Coolant must not creep along the plunger of a gauge's thumb button. A flexible cover closes the gap between a fixed seat and the moving button.

- Fixed seat: 8.4 mm across, from the frame's face out to 1.5 mm.
- Moving seat: 8.4 mm across, from 10.5 to 12.0 mm at rest. It comes 4.0 mm closer at each press.
- Between them a fixed tube, 5.4 mm across, reaches out to 6.5 mm. The cover must not rub on it.
- Both ends must hold by themselves and be replaceable by hand.
- The button is returned by only about 3 N, so the cover may add very little force.
- Cutting oil and emulsion, room temperature.
- 1,500 a year, plus spares.

Low force means thin walls and deep folds. Four folds share the 9 mm between the cuffs, running from 10 mm outside down to 7.4 mm, with a wall about 0.43 mm thick. Pressed, each fold has (9 - 4.0) / 4 = 1.25 mm left for two walls of 0.43 mm, so they close without touching.

The narrowest inside diameter is 6.1 mm, which leaves 0.35 mm round the fixed tube. The cuffs are 1.5 mm long with a 7.8 mm bore. Stretched by 0.6 mm over their 8.4 mm seats, they grip without clips and pull off by hand.

The rubber is silicone in the oil-proof fluorosilicone grade, 50 Shore A: soft, and able to fill such thin walls in the mould. It is compression moulded, and stretches enough to strip off the core.

The part in CadQuery (millimetres):

```python
"""Button bellows."""

import cadquery as cq

BUTTON_H = 2.6
BUTTON_OUT = 14.6
BOOT_SEAT_D, BOOT_SEAT_L = 8.4, 1.5  # on tube and button
BOOT_L = BUTTON_OUT - BUTTON_H
BOOT_D, BOOT_FOLD, BOOT_FOLDS, BOOT_WALL = 10, 1.3, 4, 0.65  # folds deep enough to close by the button's stroke
STRETCH = 0.6  # of the bellows' cuffs on their seats


def bellows(outside, inside):
    """A rubber wall between two lines of (diameter, z)."""
    return (
        cq.Workplane("XZ")
        .polyline([(d / 2, z) for d, z in outside + inside[::-1]])
        .close()
        .revolve(360, (0, 0), (0, 1))
    )


pitch, cuff = (BOOT_L - 2 * BOOT_SEAT_L) / BOOT_FOLDS, BOOT_SEAT_D - STRETCH
folds = [(BOOT_D - 2 * BOOT_FOLD * (k % 2), BOOT_SEAT_L + k * pitch / 2) for k in range(2 * BOOT_FOLDS + 1)]

result = bellows(
    [(BOOT_D, 0), *folds, (BOOT_D, BOOT_L)],
    [
        (cuff, 0),
        (cuff, BOOT_SEAT_L),
        *[(d - 2 * BOOT_WALL, z) for d, z in folds],
        (cuff, BOOT_L - BOOT_SEAT_L),
        (cuff, BOOT_L),
    ],
)
```
